A throwaway closure is needed for the open end of a tin-plated aluminium tube that holds a dose of stiff grease. We use 50,000 a year.

- Datum: the tube's mouth face, on its axis.
- The tube is 22.2 ±0.1 mm outside and smooth for the first 26 mm from the mouth.
- The mouth has an outside radius of 1.5 mm and a chamfered 14.0 mm bore. Between them lies a flat ring from 16 to 19.2 mm across.
- Nothing may enter the bore, which must stay free for the grease.
- Keep dust out and grease off the tube's outside, in storage at up to 60 °C.
- It is pushed on straight, and trapped air must not push it back off.
- It must hold against 10 N and pull off in a gloved hand below 70 N.
- Room: 10 mm beyond the mouth, 25 mm along the tube, 35 mm across.

Holding on a smooth tube without a fastener calls for a stretchy skirt, so this is a cup injection moulded in soft LDPE.

- **Grip:** a land of 21.6 ±0.2 mm is at least 22.1 − 21.8 = 0.3 mm tight. LDPE outgrows the tube by about 0.0039 mm/K, so 0.14 mm remains at 60 °C before the plastic relaxes. Pull-off force needs a test.
- **Lead-in:** beyond the land the bore opens from 22.2 mm, so only a short length drags.
- **Seal:** a floor ring 0.8 mm wide and 17.6 mm in mean diameter lands on the mouth's flat. It stops the cap and keeps grease from the land.
- **Air:** three slits 0.25 mm deep cross the land.
- **Pulling:** a 28.4 mm flange stands 2.2 mm beyond the skirt's foot for the fingers.
- **Moulding:** the bore has 0.6° of draft and no undercut. The skirt's bulge, 24.0 to 24.6 mm, is slight enough to strip from the tool. The gate sits in a dimple, so its pip does not stand proud.

CAD program (build123d, mm):

```python
"""End cap. Its closed end lies on z = 0; the tube's mouth face lands on the ring at z = SEAT_Z (4.5 mm), and the tube runs on toward +z."""

import math
from build123d import *

BARREL_D, WALL = 22.2, 4.1  # seamless 7/8 in tube; its bore takes 4/0 AWG strand of 13.4
MOUTH_CHAMFER, RIM_R = 1.0, 1.5  # lead-ins for the strands, and for the cap and the sealing sleeve
BARREL_R = BARREL_D / 2
BORE_D = BARREL_D - 2 * WALL
CAP_L = 18.0
FLANGE_D, FLANGE_T, CAP_EDGE_R = 28.4, 1.5, 0.4
SKIRT_D, BULGE_D = 24.0, 24.6
CAP_DRAFT, CAP_LEAD = 0.6, 0.3  # the skirt's bore opens from the barrel's size
GRIP_D, GRIP_Z, GRIP_RAMP = BARREL_D - 0.6, 9.0, 1.5  # a land under the bulge grips the barrel
VENTS, VENT_W, VENT_DEPTH = 3, 1.0, 0.25  # slits across the land let trapped air out
SEAT_Z, SEAT_W = 4.5, 0.8  # a ring on the floor shuts the barrel's mouth
SEAT_R = (BORE_D / 2 + MOUTH_CHAMFER + BARREL_R - RIM_R) / 2
DISH_D, DISH_DEPTH = 22.0, 0.2
DIMPLE_D, DIMPLE_DEPTH, GATE_D = 5.0, 0.3, 1.0  # the gate's pip stands in a dimple

grip_r, skirt_r, draft = GRIP_D / 2, SKIRT_D / 2, math.tan(math.radians(CAP_DRAFT))
mouth_r = BARREL_R + (CAP_L - GRIP_Z - GRIP_RAMP) * draft
floor_r = grip_r - (GRIP_Z - FLANGE_T) * draft
foot = SEAT_W / 2 + (SEAT_Z - FLANGE_T) * draft
with BuildPart() as cap:
    with BuildSketch(Plane.XZ) as profile:
        with BuildLine():
            dimple = TangentArc((GATE_D / 2, DISH_DEPTH + DIMPLE_DEPTH), (DIMPLE_D / 2, DISH_DEPTH), tangent=(1, 0))
            flange = Polyline(dimple @ 1, (DISH_D / 2 - DISH_DEPTH, DISH_DEPTH), (DISH_D / 2, 0),
                              (FLANGE_D / 2, 0), (FLANGE_D / 2, FLANGE_T), (skirt_r, FLANGE_T))
            skirt = ThreePointArc(flange @ 1, (BULGE_D / 2, (FLANGE_T + CAP_L) / 2), (skirt_r, CAP_L))
            bore = Polyline(skirt @ 1, (mouth_r + CAP_LEAD, CAP_L), (mouth_r, CAP_L - 2 * CAP_LEAD),
                            (BARREL_R, GRIP_Z + GRIP_RAMP), (grip_r, GRIP_Z), (floor_r, FLANGE_T))
            seat = Polyline(bore @ 1, (SEAT_R + foot, FLANGE_T), (SEAT_R + SEAT_W / 2, SEAT_Z),
                            (SEAT_R - SEAT_W / 2, SEAT_Z), (SEAT_R - foot, FLANGE_T))
            Polyline(seat @ 1, (0, FLANGE_T), (0, 0), (GATE_D / 2, 0), dimple @ 0)
        make_face()
        fillet([v for v in profile.vertices() if v.X > skirt_r - CAP_EDGE_R], CAP_EDGE_R)
        fillet([v for v in profile.vertices() if GATE_D < v.X < BARREL_R and math.isclose(v.Y, FLANGE_T)], CAP_EDGE_R)
    revolve()
    # Vents
    with BuildSketch(Plane.XY.offset(SEAT_Z)):
        with PolarLocations(grip_r + VENT_DEPTH - VENT_W / 2, VENTS):
            RectangleRounded(VENT_W, VENT_W, VENT_W / 4)
    extrude(amount=CAP_L, mode=Mode.SUBTRACT)

result = cap.part
```
